A white warning lamp beside a robot's display must face straight ahead, although the shell there slants away. The part carries the lamp on the right side, as one looks at the display from in front. x is measured to that side of the middle, y ahead of the axle.

- Lamp: 70 × 18 × 10 mm, upright, centre x = 177, height 1,001, back at y = 249. Two 2.2 mm tapping screws 60 apart; foam gasket 44 × 16 × 3 mm behind it; the lead's plug passes a 10 mm hole.
- Shell: black ASA, 3 mm. In plan its outer face runs straight from (150, 244) to (212, 129) at height 950, (218, 117) at 1,000 and (219, 135) at 1,050.
- Through the shell, at right angles to it: two holes for 2.9 mm tapping screws at y = 190, 18 mm above and below the lamp's centre, and a 10 mm hole for the lead at y = 170, 10 mm above it. These places are taken on the shell's inner face; on the outer face the holes come out 1.4 mm further ahead.
- In full view, in rain and sun; knocked by luggage.
- 24 a year.

A lamp facing ahead on a slanting shell needs a wedge, so I shape a horn that grows out of the shell. Its section goes from 60 × 52 mm, buried in the shell, to 42 × 108 mm near the front, and eases to 38 × 100 mm at the tip. The back is cut to the shell's own surface, less 0.15 mm for adhesive.

It is hollow, which leaves the lead a way to the 10 mm hole. The side walls are 3 mm thick; top and bottom thin from 2.9 mm at the front to about 2.4 mm at the back. The front is 14 mm thick. The lamp sinks 7 mm into it and stands 3 mm proud. Its gasket lies 2 mm deep and is squeezed by a third, so rain stays out of the lead hole.

Inside, two 10 mm bosses with 2.3 mm pilot holes meet the screws, which come from behind the shell and stay hidden. They also clamp the pod while the adhesive sets.

Sintered PA12 copes with the hollow and the fitted back, and stands knocks. It is sanded and painted black to match.

The part in FreeCAD (millimetres):

```python
"""Right lamp pod, as seen from in front. Here x grows to the left, so the pod lies at x = -177; it is drawn on the left and mirrored."""

import math

import FreeCAD as App
import Part
from FreeCAD import Vector

WALL = 3  # thermoformed ASA, after drawing
BOND = 0.15  # glue line
BLEND = 5  # creases are rounded so far to each side
BROW_Z = 1265
STROBE = (70, 18, 10)  # four-lamp LED bar
FACE_Y = 275
POD_X, POD_Z = 177, 1001
FACE_ROWS = ((615, 277, (138, 251), (178, 220), (222, 90)), (690, FACE_Y, (138, 241), (178, 205), (222, 90)), (745, FACE_Y, (150, 243.6), (188, 178), (226, 90)),
             (1000, FACE_Y, (150, 243.6), (218, 116.5), (232, 90)), (BROW_Z, FACE_Y, (150, 243.6), (222, 213), (245, 90)), (1415, FACE_Y, (150, 243.6), (222, 213), (245, 90)))
GASKET = (44, 16, 3)
GASKET_SEAT = 2
POD_FRONT, POD_BACK = (256, (42, 108)), (130, (60, 52))  # y, section
POD_SCREWS = ((190, -18), (190, 18))  # (y, height above the middle)
STROBE_HOLES = 60
LEAD_HOLE = 10
AHEAD = Vector(0, 1, 0)
LEFT = Vector(1, 0, 0)


def stretch(points):
    """A line, or an arc through three points."""
    a, b, c = points
    if (b - a).cross((c - a).normalize()).Length < 0.02:
        return Part.LineSegment(a, c).toShape()
    return Part.Arc(a, b, c).toShape()


def point_at(edge, t):
    """The point at a fraction of an edge's length."""
    first, last = edge.ParameterRange
    return edge.valueAt(first + (last - first) * t)


def headings(run):
    """The directions of a stretch at its start, middle and end."""
    edge = stretch(run)
    first, last = edge.ParameterRange
    middle = (run[1] - run[0]).normalize() + (run[2] - run[1]).normalize()
    return [edge.tangentAt(first), middle, edge.tangentAt(last)]


def sunk(normals, depth):
    """The shortest move that takes a point that deep under each of the faces that meet in it."""
    rows = [sum((n * n.dot(e) for n in normals), e * 0.004) for e in (Vector(1, 0, 0), Vector(0, 1, 0), Vector(0, 0, 1))]
    push = sum(normals, Vector()) * -depth
    volume = rows[0].dot(rows[1].cross(rows[2]))
    return Vector(*[push.dot(rows[(k + 1) % 3].cross(rows[(k + 2) % 3])) / volume for k in range(3)])


def round_corners(ring):
    """A ring with a short arc at each crease between its stretches."""
    edges = [stretch(run) for run in ring]
    ends = []
    for k, edge in enumerate(edges):
        cut = BLEND / edge.Length
        ends.append((point_at(edge, cut if k > 0 else 0), point_at(edge, 1 - cut if k < len(ring) - 1 else 1)))
    out = [[ends[0][0], point_at(edges[0], 0.5), ends[0][1]]]
    for k in range(1, len(ring)):
        a, b, corner = ends[k - 1][1], ends[k][0], ring[k][0]
        cos = math.cos(headings(ring[k - 1])[2].getAngle(headings(ring[k])[0]) / 2)
        out.append([a, corner + ((a + b) * 0.5 - corner) * (cos / (1 + cos)), b])
        out.append([b, point_at(edges[k], 0.5), ends[k][1]])
    return out


def mix(a, b, t):
    """A ring part of the way from one ring to another."""
    return [[p + (q - p) * t for p, q in zip(*runs)] for runs in zip(a, b)]


def flat(ring):
    return [p for run in ring for p in run]


def round_ridges(rings):
    """Three close rings in place of each one at which the skin turns sharply."""
    out = [rings[0]]
    for low, ring, high in zip(rings, rings[1:], rings[2:]):
        turns = [(q - p).getAngle(r - q) for p, q, r in zip(flat(low), flat(ring), flat(high))]
        if math.degrees(max(turns)) < 25:
            out.append(ring)
            continue
        near = []
        for other in (low, high):
            total = sum((p - q).Length for p, q in zip(flat(ring), flat(other)))
            near.append(mix(ring, other, min(BLEND * len(flat(ring)) / total, 0.3)))
        a, b = near
        out += [a, mix(mix(a, b, 0.5), ring, 0.32), b]
    return [*out, rings[-1]]


def lofted(rings, depth):
    """A solid that lies that far under the skin through rings of stretches, which run anticlockwise and rise."""
    wires = []
    for i, ring in enumerate(rings):
        normals = {}
        for s, run in enumerate(ring):
            for k, (p, along) in enumerate(zip(run, headings(run))):
                for j in (i - 1, i):
                    if 0 <= j < len(rings) - 1:
                        up = rings[j + 1][s][k] - rings[j][s][k]
                        normals.setdefault(tuple(p), []).append(along.cross(up).normalize())
        runs = [[p + sunk(normals[tuple(p)], depth) for p in run] for run in ring]
        if i in (0, len(rings) - 1):
            level = sum(p.z for p in flat(runs)) / len(flat(runs))
            runs = [[Vector(p.x, p.y, level) for p in run] for run in runs]
        edges = [stretch(run) for run in runs]
        edges.append(Part.LineSegment(runs[-1][-1], runs[0][0]).toShape())
        wires.append(Part.Wire(edges))
    return Part.makeLoft(wires, True, True)


def plan_ring(z, middle, *creases):
    """One row as a ring: an arc across the centre line, and the stretches that follow on each side."""
    right = []
    for a, b in zip(creases, creases[1:]):
        p, q = Vector(*a, z), Vector(*b, z)
        right.append([p, (p + q) * 0.5, q])
    left = [[Vector(-p.x, p.y, z) for p in run[::-1]] for run in right[::-1]]
    ring = [*left, [left[-1][-1], Vector(0, middle, z), right[0][0]], *right]
    return [run[::-1] for run in ring[::-1]]


def face_body(depth):
    """The display face with round creases."""
    return lofted(round_ridges([round_corners(plan_ring(*row)) for row in FACE_ROWS]), depth)


def pane(size, radius, y):
    """A rectangle with round corners about the middle of the pod."""
    w, h, r = size[0] / 2, size[1] / 2, radius
    c = r * (1 - math.sqrt(0.5))
    corners = (((-w, r - h), (c - w, c - h), (r - w, -h)),
               ((w - r, -h), (w - c, c - h), (w, r - h)),
               ((w, h - r), (w - c, h - c), (w - r, h)),
               ((r - w, h), (c - w, h - c), (-w, h - r)))
    arcs = [[Vector(POD_X + u, y, POD_Z + v) for u, v in corner] for corner in corners]
    edges = []
    for k, arc in enumerate(arcs):
        edges.append(Part.LineSegment(arcs[k - 1][2], arc[0]).toShape())
        edges.append(Part.Arc(*arc).toShape())
    return Part.Wire(edges)


def on_skin(body, point):
    """Where a line to the left from inside leaves a body, and the normal there."""
    inside = body.common(Part.makeLine(point, point + LEFT * 300))
    spot = max((v.Point for v in inside.Vertexes), key=lambda p: p.x)
    face = min(body.Faces, key=lambda f: f.distToShape(Part.Vertex(spot))[0])
    normal = face.normalAt(*face.Surface.parameter(spot))
    return spot, normal if normal.dot(LEFT) > 0 else normal * -1


def rod(place, d, start, end):
    """A cylinder along the normal of a place."""
    spot, way = place
    return Part.makeCylinder(d / 2, end - start, spot + way * start, way)


def bar(size, radius, start, end):
    """A pad with round corners, from one y to another."""
    return Part.Face(pane(size, radius, start)).extrude(AHEAD * (end - start))


def strobe_seat():
    """The pocket, the gasket's seat, the two pilot holes and the lead's hole for a lamp bar."""
    y = POD_FRONT[0] - 7
    tools = [bar((STROBE[1] + 1, STROBE[0] + 1), 9.4, y, y + 25),
             bar((GASKET[1] + 1, GASKET[0] + 1), 3, y - GASKET_SEAT, y + 1),
             rod((Vector(POD_X, y, POD_Z), AHEAD), LEAD_HOLE, -20, 1)]
    for up in (STROBE_HOLES / 2, -STROBE_HOLES / 2):
        tools.append(rod((Vector(POD_X, y, POD_Z + up), AHEAD), 1.7, -9, 1))
    return tools


def pod_seats():
    """Inside the display face, on the left: two screws. The normals point outward."""
    body = face_body(WALL)
    return [on_skin(body, Vector(100, y, POD_Z + up)) for y, up in POD_SCREWS]


def horn(by, front):
    rings = ((POD_BACK[0] - by, POD_BACK[1]), (POD_FRONT[0] - 14, POD_FRONT[1]), (POD_FRONT[0], (POD_FRONT[1][0] - 4, POD_FRONT[1][1] - 8)))
    return Part.makeLoft([pane((w - 2 * by, h - 2 * by), 12 - by, y) for y, (w, h) in rings[:front]], True, True)


def make_left_lamp_pod():
    seats = pod_seats()
    # a hollow body with a boss and a pilot hole at each seat
    hollow = horn(3, 2).cut([rod(seat, 10, -5, 70) for seat in seats])
    pod = horn(0, 3).cut(hollow)
    pod = pod.cut([rod(seat, 2.3, 0, 15) for seat in seats])
    pod = pod.cut(face_body(-BOND))
    pod = pod.cut(strobe_seat())
    return pod.removeSplitter()


result = make_left_lamp_pod().mirror(Vector(0, 0, 0), LEFT)
Part.show(result)
```
